- Housing for a toy rover's track gears. Two per rover, one turned over: 100,000 a year.
- Datum: output axis at the motor's mounting face; x toward the motor, z toward the wheel, in mm.
- Motor: axis x 50.5, boss Ø6.15 × 1.6, M2 holes at y ±6.2.
- Output shaft: Ø4, starts at z 2. Its gear, Ø30.8, fills z 12.2 to 18.2.
- Two Ø2 × 20 pins start at z 0.9. They carry gears with Ø27.7 wheels: at x 18 from z 8, and at x 34.25 from z 4.
- A lid closes it at z 19.6, with 2.2 mm screws at (−19, 0) and (48, ±12.5).
- Hull posts carry it at x −1 and 30, z −4.5, by 2.6 mm screws. Their tops lie 1.2 off the plane of the axes, on either side.
- Loads: 0.29 N m at stall; 19 N on the last mesh.
- Dust and hair must stay out.

The case holds four axes in line and also serves as a bearing, so I mould it in PA6, which runs well against steel with a little grease. All the bearing holes are formed by one mould half, so their centres need no setting.

It is a tub 1.5 mm thick, rounded to a 16 mm radius inside to clear the output gear. The shaft turns in a blind bore, 4.1 mm at its floor, which keeps dust out. The boss round it is only 7 mm across at its tip, because the wheel at x 18 passes 4.15 mm from the shaft's axis. The pins are pressed into holes of 1.97 mm.

Two ears, 2.4 mm thick, stand on the plane of the axes. The case is therefore the same either way up and fits both sides. Their screw slots are open at the end, so the mould needs no slide for them.

CAD program (build123d, mm):

```python
"""Gear case."""

import math
from build123d import *

DRAFT = 0.75
PIN_DRAFT = 0.55
RUN = 0.2
SNUG = 0.1
LEAD_IN = 0.4
PIN_GRIP = 0.03
BIG, SMALL = 2.6, 2.2  # tapping screws
PILOT = {BIG: 2.05, SMALL: 1.75}
CLEAR = {BIG: 2.9, SMALL: 2.5}
BOSS = {BIG: 5.2, SMALL: 4.4}
PILOT_DEPTH = 7.4
STEM_D = 4
MOTOR_BOSS_D = 6.15
MOTOR_HOLES = 12.4
PIN_D = 2
FINE, COARSE = 0.5, 0.6
FINE_TEETH, COMPOUND_TEETH, COARSE_TEETH, OUTPUT_TEETH = 11, 54, 10, 50  # track drive
SECOND_X = COARSE * (COARSE_TEETH + OUTPUT_TEETH) / 2
FINE_CENTRES = FINE * (FINE_TEETH + COMPOUND_TEETH) / 2
FIRST_X, MOTOR_X = SECOND_X + FINE_CENTRES, SECOND_X + 2 * FINE_CENTRES
CASE_WALL = 1.5
CASE_R = 16
CASE_SPAN = 43
CASE_TOP = 19.6
FIRST_Z = (4, 7, 12.5)
SECOND_Z = (8, 11.5, 18)
OUTPUT_Z = (12.2, 13, 17.5, 18.2)
DRIVE_PIN = (0.9, 20)  # start and length
LID_SCREWS = [(-19, 0), (48, 12.5), (48, -12.5)]
DRIVE_EARS_X, EAR_WALL, EAR_WIDTH, EAR_REACH, EAR_TIP = (-1, 30), 2.4, 8, 4.5, 3.2


def lean(height, angle=DRAFT):
    return abs(height) * math.tan(math.radians(angle))


def cone(at, start, end, d_start, d_end, plane=Plane.XY):
    base = Plane(plane.from_local_coords((at[0], at[1], start)), plane.x_dir, plane.z_dir * math.copysign(1, end - start))
    if d_start == d_end:
        return Solid.make_cylinder(d_start / 2, abs(end - start), base)
    return Solid.make_cone(d_start / 2, d_end / 2, abs(end - start), base)


def rod(at, start, end, d, plane=Plane.XY):
    return cone(at, start, end, d, d, plane)


def boss(at, root, tip, d, plane=Plane.XY):
    """A round boss, d across at its tip."""
    return cone(at, root, tip, d + 2 * lean(tip - root), d, plane)


def bore(at, mouth, floor, d, plane=Plane.XY):
    """A cored hole, d across at its mouth."""
    return cone(at, mouth, floor, d, d - 2 * lean(floor - mouth, PIN_DRAFT), plane)


def lead_in(at, mouth, floor, d):
    """The chamfer at the mouth of a hole, d across, that runs toward floor."""
    return cone(at, mouth, mouth + math.copysign(LEAD_IN + 0.1, floor - mouth), d + 2 * LEAD_IN, d - 0.2)


def pin_hole(at, mouth, floor, d):
    """A straight hole with its chamfer."""
    return rod(at, mouth, floor, d).fuse(lead_in(at, mouth, floor, d))


def about(middle, size):
    return middle - size / 2, middle + size / 2


def pad(xs, ys, root, tip, true_at=None, angle=DRAFT):
    """A rib or pocket that narrows from root to tip; its sizes hold at true_at, or else at the tip."""
    level = tip if true_at is None else true_at
    rims = []
    for z, more in ((root, lean(level - root, angle)), (tip, -lean(tip - level, angle))):
        (x0, x1), (y0, y1) = (min(xs) - more, max(xs) + more), (min(ys) - more, max(ys) + more)
        rims.append(Wire.make_polygon([(x0, y0, z), (x1, y0, z), (x1, y1, z), (x0, y1, z)]))
    return Solid.make_loft(rims, ruled=True)


def slot(xs, ys, mouth, floor):
    """A drafted pocket with a chamfer round its mouth; its sizes hold at the floor."""
    way = math.copysign(1, floor - mouth)
    return pad(xs, ys, mouth, floor).fuse(pad(xs, ys, mouth, mouth + way * (LEAD_IN + 0.2), true_at=mouth + way * LEAD_IN, angle=45))


def slab(face, start, end, angle=0):
    """A flat outline raised from start to end, and narrowed by the angle."""
    face = Pos(0, 0, start) * face
    if not angle:
        return Solid.extrude(face, (0, 0, end - start))
    return Solid.extrude_taper(face if face.normal_at().Z * (end - start) > 0 else -face, (0, 0, end - start), angle)


def ear(x, y, root, screw_z, gap, wall=EAR_WALL, width=EAR_WIDTH):
    """A lug along the mould's pull, with an open slot for a screw or dowel across it."""
    tip = screw_z + math.copysign(EAR_TIP, screw_z - root)
    lug = pad(about(x, width), about(y, wall), root, tip, true_at=screw_z)
    return lug.cut(slot(about(x, gap), about(y, 2 * wall), tip, screw_z), rod((x, screw_z), -y - wall, -y + wall, gap, Plane.XZ))


def case_outline(grow=0):
    radius = CASE_R + grow
    return Face(Wire([Edge.make_line((0, -radius), (CASE_SPAN, -radius)), Edge.make_three_point_arc((CASE_SPAN, -radius), (CASE_SPAN + radius, 0), (CASE_SPAN, radius)),
                      Edge.make_line((CASE_SPAN, radius), (0, radius)), Edge.make_three_point_arc((0, radius), (-radius, 0), (0, -radius))]))


def motor_screws():
    return [(MOTOR_X, y) for y in about(0, MOTOR_HOLES)]


with BuildPart() as case:
    add(slab(case_outline(CASE_WALL), CASE_TOP, 0, DRAFT))
    add(slab(case_outline(), CASE_TOP, CASE_WALL, DRAFT), mode=Mode.SUBTRACT)
    add([cone(LID_SCREWS[0], 0, CASE_TOP, BOSS[SMALL], BOSS[SMALL] + 2 * lean(CASE_TOP)), *[boss(at, 1, CASE_TOP, BOSS[SMALL] + 0.6) for at in LID_SCREWS[1:]]])
    add([boss((0, 0), 1, OUTPUT_Z[0] - RUN, 7), boss((SECOND_X, 0), 1, SECOND_Z[0] - RUN, 4), boss((FIRST_X, 0), 1, FIRST_Z[0] - RUN, 4.4)])
    add([ear(x, 0, 0.5, -EAR_REACH, CLEAR[BIG]) for x in DRIVE_EARS_X])
    holes = [bore(at, CASE_TOP, CASE_TOP - PILOT_DEPTH, PILOT[SMALL]) for at in LID_SCREWS] + [boss(at, 0, CASE_TOP - PILOT_DEPTH, 2.3) for at in LID_SCREWS]
    holes += [boss((0, 0), OUTPUT_Z[0], CASE_WALL, STEM_D + SNUG), lead_in((0, 0), OUTPUT_Z[0] - RUN, 0, STEM_D + SNUG + 2 * lean(OUTPUT_Z[0] - CASE_WALL))]
    holes += [pin_hole((x, 0), z - RUN, DRIVE_PIN[0], PIN_D - PIN_GRIP) for x, z in ((SECOND_X, SECOND_Z[0]), (FIRST_X, FIRST_Z[0]))]
    holes += [rod((MOTOR_X, 0), 0, CASE_WALL, MOTOR_BOSS_D + 0.1), *[rod(at, 0, CASE_WALL, 2.3) for at in motor_screws()]]
    add(holes, mode=Mode.SUBTRACT)

result = case.part
```
